The toothed sheets of a servo motor's stator carry the flux and also form the motor's outer wall. Each stator needs a 60 mm length of them, and we build 6,000 a year.

All positions are from the shaft's axis. The rotor is 44.6 mm across and needs at least 0.6 mm of air. Twelve coils, one to a tooth, lie between radii 25.8 and 34.3. Each has 48 turns of 0.71 mm wire, wound in place. End insulators reach into the slots to radius 37.4, with 0.3 mm of insulation behind them. The neighbouring castings are 85 mm square, with corners stepped in from (42.5, 27) to (28.7, 28.7), lobes of R5 and hollows of R7. M4 screws pass at (±37.5, ±22.5).

Each tooth carries a peak of 0.49 mWb at 400 Hz. There is no fan, so iron loss matters.

At 400 Hz eddy loss sets the sheet. It goes with the square of thickness, so 0.35 mm has half the eddy loss of 0.5 mm. M270-35A at a stacking factor of 0.97 takes 166 sheets for 60 mm, close to a million a year, which pays for a progressive die.

The bore is 46 mm, which leaves 0.7 mm to the rotor. Teeth are 6 mm wide with parallel sides, so 0.49 mWb over 6 × 58 mm gives 1.4 T along their whole length. The flux divides behind each tooth, and about 4.5 mm of yoke at the stepped corners is enough.

Slots run out to radius 38, which clears the end insulators and the sheet behind them. A 2.6 mm mouth passes the wire. Slot floors have 2.5 mm corners, so that the insulation can follow them. The screws get 4.5 mm holes; the other four lobes have 5.2 mm holes.

CAD program (CadQuery, mm):

```python
"""Stator lamination."""

from math import cos, radians, sin, tan
import cadquery as cq

FRAME = 85
HALF = FRAME / 2
STEP_LIP, STEP_ROOT = 27, 28.7
LOBE_R, STEP_R = 5, 7
LOBE_OUT, LOBE_SIDE = 37.5, 22.5
SCREW_LOBES = [(i * LOBE_OUT, j * LOBE_SIDE) for i in (1, -1) for j in (1, -1)]
DOWEL_LOBES = [(LOBE_SIDE, -LOBE_OUT), (-LOBE_SIDE, LOBE_OUT)]
SPARE_LOBES = [(LOBE_SIDE, LOBE_OUT), (-LOBE_SIDE, -LOBE_OUT)]
M4_CLEAR = 4.5
SLOTS = 12
STATOR_SHEET = 0.35
SLOT_PITCH = 360 / SLOTS
BORE_D, TOOTH_W, SLOT_TOP, SLOT_BOTTOM, SLOT_MOUTH = 46, 6, 24.8, 38, 2.6
SLOT_R, SLOT_TOP_R, STACK_HOLE_D = 2.5, 0.3, 5.2


def polar(r, angle):
    return r * cos(radians(angle)), r * sin(radians(angle))


def slope(length, angle):
    return length * tan(radians(angle))


def turned(corners, angle):
    c, s = polar(1, angle)
    return [(x * c - y * s, x * s + y * c, *rest) for x, y, *rest in corners]


def prism(corners, thickness):
    """A polygon's prism, with its corners rounded where they give a radius."""
    body = cq.Workplane("XY").polyline([c[:2] for c in corners]).close().extrude(thickness)
    for x, y, *radius in corners:
        if radius:
            corner = cq.selectors.NearestToPointSelector((x, y, thickness / 2))
            body = body.edges("|Z").edges(corner).fillet(radius[0])
    return body


def body_corners():
    """The body's section."""
    step = [(HALF, STEP_LIP, LOBE_R), (STEP_ROOT, STEP_ROOT, STEP_R), (STEP_LIP, HALF, LOBE_R)]
    return [corner for k in range(4) for corner in turned(step, 90 * k)]


def slot_half(x):
    """Half the width of a slot, x from the axis."""
    return slope(x, SLOT_PITCH / 2) - TOOTH_W / 2 / cos(radians(SLOT_PITCH / 2))


def slot_corners():
    side = [(BORE_D / 2 - 1, SLOT_MOUTH / 2), (SLOT_TOP, SLOT_MOUTH / 2, SLOT_TOP_R),
            (SLOT_TOP, slot_half(SLOT_TOP), SLOT_TOP_R), (SLOT_BOTTOM, slot_half(SLOT_BOTTOM), SLOT_R)]
    return [(x, -y, *r) for x, y, *r in side] + side[::-1]


sheet = (
    prism(body_corners(), STATOR_SHEET)
    .faces(">Z").workplane(origin=(0, 0, 0))
    .hole(BORE_D)
    .pushPoints(SCREW_LOBES).hole(M4_CLEAR)
    .pushPoints(DOWEL_LOBES + SPARE_LOBES).hole(STACK_HOLE_D)
)

slot = prism(slot_corners(), STATOR_SHEET)
for k in range(SLOTS):
    sheet = sheet.cut(slot.rotate((0, 0, 0), (0, 0, 1), (k + 0.5) * SLOT_PITCH))

result = sheet
```
